Two 3 mm deck plates of a camera drone must be kept apart between their main brackets.

- Distance between the plates' facing surfaces: 37 mm, set by the brackets.
- Each plate has a 2.7 mm hole on the post's axis, for an M2.5 x 6 screw from outside.
- At two of the six places, power leads pass on both sides, with their near faces 4.5 mm from the axis. A circuit board's edge lies 5 mm from it.
- Load: the battery on the upper plate, 1.35 kg at 3 g, so 40 N. Assume that one post takes it all.
- Low mass; dry outdoor use.
- 900 a year.

A round post turned from 6061 bar does this in one setting an end. It is 37 mm long, to match the brackets, so that the plates stay flat when the screws are tightened.

The leads decide the diameter. At 5.5 mm the post leaves 1.75 mm to each lead and 2.25 mm to the board, and still has 1.5 mm of wall round an M2.5 thread. The load would allow far less: 40 N on the 19 mm² beside the thread is 2 MPa.

Each end is tapped 6.5 mm deep. The screws reach 3 mm in, so they never touch bottom. The ends have 0.3 mm chamfers.

The part in FreeCAD (millimetres):

```python
"""Post."""

from math import radians, tan
import FreeCAD as App
import Part
from FreeCAD import Vector

PITCH = {1.6: 0.35, 2: 0.4, 2.5: 0.45, 3: 0.5, 5: 0.8, 8: 1.25}
DECK_TOP, DECK_LOW = 15, -22
POST_D, POST_TAP = 5.5, 6.5


def half_section(points):
    corners = [Vector(x, 0, z) for x, z in points]
    return Part.Face(Part.makePolygon(corners + corners[:1]))


def drill_point(d):
    return d / 2 / tan(radians(59))


def blind_hole(d, depth):
    """What a drill takes out, from z = 0 downward."""
    section = half_section([(0, 0), (0, -depth - drill_point(d)), (d / 2, -depth), (d / 2, 0)])
    return section.revolve(Vector(0, 0, 0), Vector(0, 0, 1), 360)


def tap_drill_depth(d, depth):
    return depth + 2 * PITCH[d]


def tapped_hole(d, depth):
    hole = blind_hole(d - PITCH[d], tap_drill_depth(d, depth))
    thread = Part.makeCylinder(d / 2, depth, Vector(0, 0, -depth))
    return hole.fuse(thread).removeSplitter()


post = Part.makeCylinder(POST_D / 2, DECK_TOP - DECK_LOW)
post = post.makeChamfer(0.3, [e for e in post.Edges if isinstance(e.Curve, Part.Circle)])
hole = tapped_hole(2.5, POST_TAP)
post = post.cut(hole.translated(Vector(0, 0, DECK_TOP - DECK_LOW)))
post = post.cut(hole.rotated(Vector(0, 0, 0), Vector(1, 0, 0), 180))

result = post
Part.show(result)
```
